A drone's spray boom has outer lengths that swing back 60° for transport, and two copies of this part, bolted together on a vertical M5 bolt, make each joint. The boom tubes are 16 x 1 mm, in line when spread, and end 15 mm either side of the bolt's axis; a friction washer, 15 mm across and 1 mm thick, lies between the halves at the tubes' mid-height and is clamped until folding takes 5 N m. An outer length weighs 0.24 kg and reaches 887 mm from the bolt, landings reach 3 g, the joint must stop at both ends of its swing, and 600 copies are wanted a year.

If all 0.24 kg hung at the tip, a 3 g landing would bend the joint with 6.3 N m. Each half is a lap 16 mm wide and 7.5 mm thick; across the bolt hole that gives about 61 MPa, well within 6061.

I mill it from 16 mm square bar, so most outer faces come with the stock. Turned over, the same piece makes the other half, which saves a second program. One end corner is rounded to 8 mm so that it can swing. The other stays square and meets its partner's shoulder to stop the spread boom; the 0.2 mm gap there lets it pass straight by about 1.5°. A cheek cut at 60° stops the folded one.

A 13.75 mm spigot, 26 mm long, is bonded into the 14 mm tube bore, which needs no holes in the thin tube.

CAD program (CadQuery, mm):

```python
"""Boom knuckle. Half a lap hinge on the z axis; its square corner stops the boom when it is straight, its cheek when it is folded."""

import math
import cadquery as cq

LEAD_IN = 0.5
WASHER_T = 1
KNUCKLE_PLAY = 0.2
BOOM_D, BOOM_WALL = 16, 1
BOOM_FOLD = 60
KNUCKLE_BODY, SPIGOT_L, SPIGOT_PLAY, KNUCKLE_HOLE = 15, 26, 0.25, 5.1


def polar(radius, angle, across=0):
    """A point at a radius and angle, moved anticlockwise across that line."""
    c, s = math.cos(math.radians(angle)), math.sin(math.radians(angle))
    return (radius * c - across * s, radius * s + across * c)


def knuckle_shoulder():
    """Where a knuckle's lap ends: straight for the spread boom, round about the bolt, then a cheek for the folded one."""
    half, clear = BOOM_D / 2, BOOM_D / 2 + KNUCKLE_PLAY
    cheek = [polar(along, BOOM_FOLD, half) for along in (math.sqrt(clear ** 2 - half ** 2), BOOM_D)]
    return [(-clear, -BOOM_D), (-clear, 0), *cheek]


half, (start, bend, cheek, end) = BOOM_D / 2, knuckle_shoulder()

body = (
    cq.Workplane("XY")
    .box(KNUCKLE_BODY + half, BOOM_D, BOOM_D)
    .translate(((half - KNUCKLE_BODY) / 2, 0, 0))
    .edges("|Z and >X and >Y")
    .fillet(half)
)

lap = (
    cq.Workplane("XY", origin=(0, 0, -WASHER_T / 2))
    .moveTo(*start)
    .lineTo(*bend)
    .tangentArcPoint(cheek, relative=False)
    .lineTo(*end)
    .lineTo(BOOM_D, end[1])
    .lineTo(BOOM_D, start[1])
    .close()
    .extrude(BOOM_D)
)

spigot = (
    cq.Workplane("YZ", origin=(-KNUCKLE_BODY, 0, 0))
    .circle((BOOM_D - 2 * BOOM_WALL - SPIGOT_PLAY) / 2)
    .extrude(-SPIGOT_L)
    .faces("<X")
    .edges()
    .chamfer(LEAD_IN)
)

bolt_hole = cq.Workplane("XY").circle(KNUCKLE_HOLE / 2).extrude(-half)

result = body.cut(lap).union(spigot).cut(bolt_hole)
```
